Each side of a robot's wrist fork needs a lid against slag and sparks: one side hides a belt drive, the other a coil of leads, and 600 lids are used a year. Both fork faces have the same outline, 86 mm high with round ends centred on the bending axis and 120 mm behind it, widened to a 100 mm disc at the bending axis. From that axis, M3 threads lie at 45 mm above and below, and, 120 mm behind, at 38 mm above and below. A gasket squeezed to 1.2 mm goes between. The pulleys, up to 41 mm across, stand 20.5 mm off the face, and the leads coil up to 22 mm off it round the bending axis.

The two faces and their threads are symmetrical about the fork's middle line, so a single symmetrical shape fits both sides and one sand pattern makes all 600. A356 stands up to sparks that would mark a plastic lid.

The ceiling is 21.5 mm above the rim. With the gasket that is 22.7 mm off the face, clear of the coil by 0.7 mm and of the pulleys by 2.2 mm. A round boss, 70 mm across where it rises from the lid's top, adds 2.5 mm of room over the bending axis.

Long screws through the full height would need tall columns inside. The edge therefore steps down to a ledge 11.5 mm high, and M3 heads sit in it 8 mm above the rim. Bosses under the heads flare out to keep metal between seat and cavity.

Walls are 4 mm, sides draft 2° to 3°, and only the rim, with 2 mm of stock, and the screw seats are machined.

The model, in build123d:

```python
"""Wrist cover, lying on its machined rim at z = 0. The bending axis is z; above and below it are along y, and behind it is -x."""

from collections import namedtuple
from functools import cache
from build123d import *

X, Y, Z = Vector(1, 0, 0), Vector(0, 1, 0), Vector(0, 0, 1)
CENTRE = [(0, 0)]


def seat(origin, normal, across=None):
    """A face to work from; its normal points out of the metal."""
    return Plane(origin, x_dir=across or (Y if abs(Vector(normal).X) > 0.9 else X), z_dir=normal)


DRAFT = 1.2
STOCK = 3  # skim clears twice this; the rim's own stock is RIM_STOCK
CLEAR = {3: 3.4, 4: 4.5, 5: 5.5, 6: 6.6, 8: 9, 10: 11, 16: 18}
COUNTERBORE = {3: 6.5, 4: 8, 5: 10, 6: 11, 8: 14.5, 10: 18, 16: 34}
FORK_HEIGHT = 86
CHEEK_D = 100
BEND_BELT = 120  # centres of a 350 mm belt
COVER_SCREWS = [(0, 45), (-BEND_BELT, 38), (-BEND_BELT, -38), (0, -45)]
COVER_RIM, COVER_HEIGHT, COVER_LEDGE, COVER_WALL, COVER_GRIP = 11.5, 25.5, 8.5, 4, 8
COVER_BOSS = (73, 2.5)
COVER_FLARE = (4.3, 6.8, 3.5)  # a screw boss widens under its seat: both radii, and the height


def discs(d, at=CENTRE):
    with BuildSketch() as sketch, Locations(*at):
        Circle(d / 2)
    return sketch.sketch


def prism(sketch, start, end, plane=Plane.XY, mode=Mode.ADD):
    """Extrudes the sketch between two heights above the plane."""
    extrude(plane.offset(start) * sketch, end - start, dir=plane.z_dir, mode=mode)


def pocket(sketch, start, end, plane=Plane.XY):
    prism(sketch, start, end, plane, Mode.SUBTRACT)


def drafted(sketch, depth, edge=0, draft=DRAFT):
    """A block that narrows as it rises from the sketch, with its top edge rounded."""
    with BuildPart() as block:
        extrude(sketch, depth, taper=draft)
        if edge:
            fillet(block.faces().sort_by(Axis.Z)[-1].edges(), edge)
    return block.part


def blend(body, radius, near):
    """Fillets the run of inside corners that passes nearest to a point."""
    sides, found = {}, []
    for face in body.faces():
        for edge in face.edges():
            sides.setdefault(edge, []).append(face)

    def inside_corner(edge):
        a, b = (face.normal_at(edge @ 0.5) for face in (sides[edge] * 2)[:2])
        return a.get_angle(b) > 12 and body.part.is_inside(edge @ 0.5 + (a - b).normalized() * 0.3)

    edges = ShapeList(edge for edge in sides if edge.length > 0.05)
    found.append(next(filter(inside_corner, edges.sort_by_distance(near))))
    for last in found:
        found += [e for e in edges if e not in found and any((e @ i - last @ j).length < 0.01 for i in (0, 1) for j in (0, 1)) and inside_corner(e)]
    fillet(found, radius)


def skim(face, sketch, height=2 * STOCK):
    """Takes the stock off a cast face."""
    pocket(sketch, 0, height, face)


def cheek(inset=0):
    """Side view of a fork's cheek and its cover, about the bend axis."""
    with BuildSketch() as sketch:
        with Locations((-BEND_BELT / 2, 0)):
            SlotCenterToCenter(BEND_BELT, FORK_HEIGHT - 2 * inset)
        add(Rot(0, 0, 180) * discs(CHEEK_D - 2 * inset))
        fillet([v for v in sketch.vertices() if -CHEEK_D / 2 < v.X < -1], 8 + inset)
    return sketch.sketch


RIM_STOCK = 2
RIM = seat((0, 0, 0), -Z)
Casting = namedtuple("Casting", "skin room")


def screwed_down(casting, screws, size, grip):
    """Faces a cover's rim, and drills and counterbores it for its screws."""
    add(casting.skin)
    add(casting.room, mode=Mode.SUBTRACT)
    skim(RIM, discs(500))
    pocket(discs(CLEAR[size], screws), 0, grip)
    pocket(discs(COUNTERBORE[size], screws), grip, 200)


def wrist_cover_casting():
    with BuildPart() as skin:
        with Locations((0, 0, -RIM_STOCK)):
            add(drafted(cheek(), COVER_RIM + RIM_STOCK, 4, 2))
            add(drafted(cheek(COVER_LEDGE - 1), COVER_HEIGHT + RIM_STOCK, 5, 3))
            add(drafted(discs(COVER_BOSS[0]), COVER_HEIGHT + COVER_BOSS[1] + RIM_STOCK, 2, 3))
        blend(skin, 2.5, (CHEEK_D / 2 - COVER_LEDGE, 0, COVER_RIM))
    with BuildPart() as room:
        with Locations((0, 0, -RIM_STOCK)):
            add(drafted(cheek(COVER_WALL), COVER_RIM + RIM_STOCK - COVER_WALL, 1, 2))
            add(drafted(cheek(COVER_LEDGE + COVER_WALL - 1), COVER_HEIGHT + RIM_STOCK - COVER_WALL, 2, 3))
            add(drafted(discs(COVER_BOSS[0] - 2 * COVER_WALL), COVER_HEIGHT + COVER_BOSS[1] + RIM_STOCK - COVER_WALL, 2, 3))
            with Locations(*COVER_SCREWS):
                Cone(4.3, 4.8, COVER_RIM + RIM_STOCK, align=(Align.CENTER, Align.CENTER, Align.MIN), mode=Mode.SUBTRACT)  # screw bosses
        with Locations((0, 0, COVER_RIM - COVER_WALL)), Locations(*COVER_SCREWS):
            Cone(*COVER_FLARE, align=(Align.CENTER, Align.CENTER, Align.MAX), mode=Mode.SUBTRACT)
    return Casting(skin.part, room.part)


@cache
def make_wrist_cover():
    with BuildPart() as cover:
        screwed_down(wrist_cover_casting(), COVER_SCREWS, 3, COVER_GRIP)
    return cover.part


result = make_wrist_cover()
```
